- Carries air from a robot vacuum's dust bin to its suction fan, and holds that fan down.
- Datum: robot's middle plane x 0, y ahead, z from the floor.
- Bin: rear wall at y -77.5, outlet x ±24, z 57 to 68. A 3 mm foam gasket, glued to the duct, is to be squeezed to 2 mm.
- Fan: 62 mm across, axis at y -118, flat top at z 52 with a 30 mm intake. A 3 mm foam ring on it, 44 mm across, is to be squeezed all round, and pushes back with about 3 N.
- Two posts for 2.9 mm screws, tops at z 54, at x ±38.5, y -121.
- Room: ceiling at z 75, docking electronics behind y -156.
- The user lifts the bin out, and no switch stops the fan then. Its blades turn 2 mm below the open intake.
- Filtered, dry air; 30,000 a year.

The room between fan and ceiling is low, so the duct has to be wide. I make it 54 mm wide and 19 high, from z 54 to 73, with 1.6 mm walls. Above the fan that leaves about 50 x 15 mm inside, 750 mm², a little more than the 707 mm² of the fan's intake, so the duct is not the narrowest place.

Its mouth ends at y -79.5, exactly 2 mm behind the bin. Its 1.6 mm rim runs outside the outlet on every side and presses the foam against the bin. The underside has a 30 mm hole over the intake. Draft lifts it toward the rear, so it lies 2.2 to 2.6 mm above the fan and squeezes the foam by at least 0.4 mm.

With the bin out, a finger can go in at the mouth, and through an open hole, which begins 24 mm in, it would reach the turning blades. Five bars therefore cross the hole, 1.2 mm wide, 4 mm apart and 3 mm deep, from the duct's floor down to z 53. The floor lies only 6 mm above the blades: ISO 13857 asks for at least 10 mm behind a 5 mm slot, but for 2 mm behind one of up to 4 mm. Below the floor the bars stop at least 1 mm inside the hole's edge, clear of the foam ring; the slide from below forms them. They leave about 550 mm² open, still more than the 528 mm² of the bin's outlet.

Two lugs, 2.4 mm thick, reach out to the posts at z 54. Two screws therefore fix the duct and clamp the fan between its foam rings, with no screws in the fan itself. It is an ABS moulding, cored from the mouth; slides from above and below form the hole and the lugs.

The model, in build123d:

```python
"""Fan duct. From the bin's filter to the fan's eye; its lugs clamp the fan between two foam rings."""

import math
from build123d import *

DRAFT = 0.55  # on all moulded faces deeper than 3
CLEAR_D = 3.2
BIN_Y0 = -77.5
FAN_Y = -118
FAN_POSTS = [(-38.5, -121), (38.5, -121)]
DUCT_Z0, DUCT_Z1, DUCT_HALF = 54, 73, 27
CUT = Mode.SUBTRACT
FRONT = Plane.XZ  # its z is -y


def polar(radius, angle, about=(0, 0)):
    return (about[0] + radius * math.cos(math.radians(angle)), about[1] + radius * math.sin(math.radians(angle)))


def facing_up(face):
    return face if face.normal_at().Z > 0 else -face


def poly(*corners):
    """An outline through corners (x, y) or (x, y, radius)."""
    face = facing_up(Face(Wire.make_polygon([c[:2] for c in corners])))
    for x, y, radius in (c for c in corners if len(c) > 2 and c[2]):
        face = face.fillet_2d(radius, [min(face.vertices(), key=lambda v: math.hypot(v.X - x, v.Y - y))])
    return face


def rect(x0, x1, y0, y1, radius=0):
    x0, x1 = sorted((x0, x1))
    return poly((x0, y0, radius), (x1, y0, radius), (x1, y1, radius), (x0, y1, radius))


def disc(diameter, at=(0, 0)):
    return Face(Wire.make_circle(diameter / 2, Plane((*at, 0))))


def discs(diameter, places):
    return [disc(diameter, at) for at in places]


def path(*points):
    """A closed outline of lines; a point in a list of its own is the middle of an arc."""
    edges, start, via = [], points[0], None
    for point in (*points[1:], points[0]):
        if isinstance(point, list):
            via = point[0]
            continue
        edges.append(Edge.make_three_point_arc(start, via, point) if via else Edge.make_line(start, point))
        start, via = point, None
    return facing_up(Face(Wire(edges)))


def belt(a, radius_a, b, radius_b):
    """Two circles and their tangents."""
    along = math.degrees(math.atan2(b[1] - a[1], b[0] - a[0]))
    off = math.degrees(math.acos((radius_a - radius_b) / math.dist(a, b)))
    return path(polar(radius_a, along + off, a), [polar(radius_a, along + 180, a)], polar(radius_a, along - off, a),
                polar(radius_b, along - off, b), [polar(radius_b, along, b)], polar(radius_b, along + off, b))


def prism(outlines, start, end, draft=None, on=Plane.XY):
    """The outlines, drawn at start and extruded to end, narrowing by the draft."""
    draft = DRAFT * (abs(end - start) > 3) if draft is None else draft
    solids = []
    for face in (f for outline in (outlines if isinstance(outlines, list) else [outlines]) for f in outline.faces()):
        solid = Solid.extrude(Pos(0, 0, start) * facing_up(face), (0, 0, end - start))
        if draft:
            solid = solid.draft([f for f in solid.faces() if abs(f.normal_at().Z) < 0.01], Plane((0, 0, start), z_dir=(0, 0, end - start)), draft)
        solids.append(on.location * solid)
    return solids[0] if len(solids) == 1 else Compound(solids)


def pad(outlines, start, end, draft=None, on=Plane.XY):
    add(prism(outlines, start, end, draft, on).solids())


def pocket(outlines, start, end, draft=None, on=Plane.XY):
    add(prism(outlines, start, end, draft, on).solids(), mode=CUT)


def bore(outlines, start, end, on=Plane.XY):
    """A seat or short hole without draft."""
    pocket(outlines, start, end, 0, on)


with BuildPart() as duct:
    mouth, end = -BIN_Y0 + 2, -FAN_Y + 22
    section = lambda inset: rect(-DUCT_HALF + inset, DUCT_HALF - inset, DUCT_Z0 + inset, DUCT_Z1 - inset, 3 - inset)
    pad(section(0), mouth, end, None, FRONT)
    for x, y in FAN_POSTS:
        pad(belt((x, y), 3.6, (math.copysign(DUCT_HALF - 3, x), y), 5), DUCT_Z0, DUCT_Z0 + 2.4)
    pocket(section(1.6), mouth, end - 1.6, None, FRONT)
    # bars over the fan's eye, 4 apart, keep fingers off its blades; below the floor they stay inside the foam ring
    bars = [rect(x - 0.6, x + 0.6, FAN_Y - 16, FAN_Y + 16) for x in (-10.4, -5.2, 0, 5.2, 10.4)]
    pad(disc(28, (0, FAN_Y)), DUCT_Z0 + 1, DUCT_Z0 - 1)
    bore(disc(30, (0, FAN_Y)) - bars, DUCT_Z0 - 2, DUCT_Z0 + 2.7)
    bore(discs(CLEAR_D, FAN_POSTS), DUCT_Z0 - 1, DUCT_Z0 + 2.7)

result = duct.part
```
